A stator core is a stack of 0.5 mm steel sheets, 460 mm long and 580.1 mm across. Each end needs a piece that keeps the sheets tight once the stack leaves the press, and that takes the knocks when the core is fixed in its frame.

From the shaft axis:
- The core's slots, lined with paper that stands out at both ends, reach out to 238 mm.
- Eight ribs, 30 mm wide and bored to a radius of 290 mm, hold the core. Their rear shoulders reach in to 285.6 mm.
- Stops on the ribs' front ends reach in to 278 mm. Stops and shoulders are 472 mm apart.
- Two rows of keys, opposite each other, are 14 mm wide and reach in to 286.5 mm. The core slides in along them.

The wound core weighs 510 kg; allow for 5 kN along the shaft. It is dipped in resin and cured after winding. Quantity: 1,000 a year.

Loose sheets would fan out at the ends, and the ribs' shoulders would bend the last ones, since they touch only a narrow rim. A flat steel ring at each end covers the core's back and spreads both loads.

The frame leaves 472 - 460 = 12 mm, so each ring is 6 mm thick. Its outer radius is 289 mm. That is 1 mm less than the ribs' bore, so only the sheets make the press fit, yet it still overlaps the shoulders by about 3 mm. Even without the two notched places, 5 kN on 6 x 30 x 3.2 mm is only 9 MPa. The inner radius of 244 mm keeps the steel 6 mm outside the slots and their paper.

Two notches, 14.2 mm wide and cut in to radius 286.1 mm, let the ring pass the keys.

It is laser-cut from S235 plate, and welded to the stack while this is still under the press. Both faces are flat, so one ring serves both ends. It needs no paint, as the winding's resin covers it.

The model, in build123d:

```python
"""Core clamp ring."""

from build123d import *

RIB_ANGLES = [22.5 + 45 * k for k in range(8)]
KEYED_RIBS = RIB_ANGLES[3::4]
STATOR_KEY = (14, 9, 160)
STATOR_KEY_DEPTH = 5.5
STATOR_KEY_PLAY = 0.2
CORE_R = 290
CLAMP_RING_R0 = 244
CLAMP_RING_R1 = 289
CLAMP_RING_T = 6


def annulus(outer_r, inner_r, z=0):
    with BuildSketch(Plane.XY.offset(z)) as s:
        Circle(outer_r)
        Circle(inner_r, mode=Mode.SUBTRACT)
    return s.sketch


def key_notches():
    width, height, _ = STATOR_KEY
    with BuildSketch() as s:
        with PolarLocations(CORE_R + STATOR_KEY_DEPTH - height - 2 * STATOR_KEY_PLAY, len(KEYED_RIBS), KEYED_RIBS[0]):
            Rectangle(height, width + STATOR_KEY_PLAY, align=(Align.MIN, Align.CENTER))
    return s.sketch


with BuildPart() as p:
    with BuildSketch():
        add(annulus(CLAMP_RING_R1, CLAMP_RING_R0))
        add(key_notches(), mode=Mode.SUBTRACT)
    extrude(amount=CLAMP_RING_T)

result = p.part
```
